The air cylinder of a small brake opens in the underside of a block that is bolted flat to a machine, and needs a lid that holds 6 bar within a recess only 3 mm deep. About the cylinder's axis, the recess has corners at (±17, ±26) and (±24.6, ±7) with 3.5 mm radii, and four M3 threads at (±12.5, ±22). The cylinder's mouth is 43.2 mm across, with a face seal round it out to 46 mm, and a 1.5 mm air hole enters its wall 2.4 mm above the recess's floor. The piston comes to rest on the lid, with its underside 1.3 mm above that floor; 400 a year.

Air at 6 bar on a 46 mm seal pushes with 1,000 N, or 250 N for each M3 screw. The lid may not stand proud of the block, so I make its flange 2.8 mm thick, 0.2 mm under flush, and gain stiffness inward. A round spigot, 43.1 mm across and 1.3 mm high, reaches into the mouth and makes the middle 4.1 mm thick. As a beam between its two rows of screws it sees 500 × (22 − 9.8) / (43.1 × 4.1² / 6) = 51 MPa, little for 6061.

The spigot also centres the lid and gives the piston its rest. It ends 0.35 mm below the air hole's lower edge, so the air isn't blocked. The outline follows the recess with 0.2 mm of play. Countersunk screws keep the outside flat, and their holes pass 0.6 mm outside the seal. The lid is milled from flat bar and anodised black; the seal's groove is in the block, so its face stays plain.

The part in build123d (millimetres):

```python
"""Cylinder cover. The face that seats is z = 0."""

import math
from build123d import *

LEAD_IN = 0.3  # chamfer of bores and seats
CLEAR = {2: 2.2, 2.5: 2.7, 3: 3.4, 4: 4.5}
COUNTERSINK = 2.24  # ISO 10642, in diameters
ENTRY_D = 43.2
LID_T = 2.8
LID_PLAY = 0.2
LID_SPIGOT_H, LID_SPIGOT_PLAY = 1.3, 0.1
LID_CORNERS = [(17, 26), (24.6, 7)]  # of one quarter
LID_R = 3.5
LID_SCREWS = [(a * 12.5, b * 22) for a in (-1, 1) for b in (-1, 1)]
UP = (Align.CENTER, Align.CENTER, Align.MIN)


def turned(*points):
    """A solid of revolution about Z through (radius, z) points."""
    with BuildPart() as body:
        with BuildSketch(Plane.XZ):
            Polygon(*points, align=None)
        revolve(axis=Axis.Z)
    return body.part


def hole(*steps, point=False, lead=LEAD_IN):
    """The room of a stepped hole, down from z = 0: (diameter, depth) for each step, with a lead-in and perhaps a drill point."""
    points, top = [(0, 0), (steps[0][0] / 2 + lead, 0)], lead
    for d, depth in steps:
        points += [(d / 2, -top), (d / 2, -depth)]
        top = depth
    points.append((0, -top - point * d / 2 / math.tan(math.radians(59))))
    return turned(*dict.fromkeys(points))


def countersunk(d, depth):
    """A clearance hole for an ISO 10642 screw."""
    return hole((CLEAR[d], depth), lead=(COUNTERSINK * d - CLEAR[d]) / 2)


def sink(tool, normal, *places):
    """Cuts a hole at each place on a face whose outward normal is given."""
    with Locations(*[Plane(place, z_dir=normal) for place in places]):
        add(tool, mode=Mode.SUBTRACT)


def mirrored(points):
    """A half outline and its image across the first coordinate."""
    return points + [(-a, b) for a, b in reversed(points)]


NZ = (0, 0, -1)


def lid_outline(inset=0):
    """The cylinder cover and its recess."""
    (x0, y0), (x1, y1) = LID_CORNERS
    with BuildSketch() as lid:
        Polygon(*mirrored([(x0, -y0), (x1, -y1), (x1, y1), (x0, y0)]), align=None)
        fillet(lid.vertices(), LID_R)
        if inset:
            offset(amount=-inset)
    return lid.sketch


with BuildPart() as lid:
    extrude(lid_outline(LID_PLAY), LID_T, dir=NZ)
    Cylinder((ENTRY_D - LID_SPIGOT_PLAY) / 2, LID_SPIGOT_H, align=UP)
    chamfer(lid.edges().group_by(Axis.Z)[-1], LEAD_IN)
    sink(countersunk(3, LID_T), NZ, *[(x, y, -LID_T) for x, y in LID_SCREWS])

result = lid.part
```
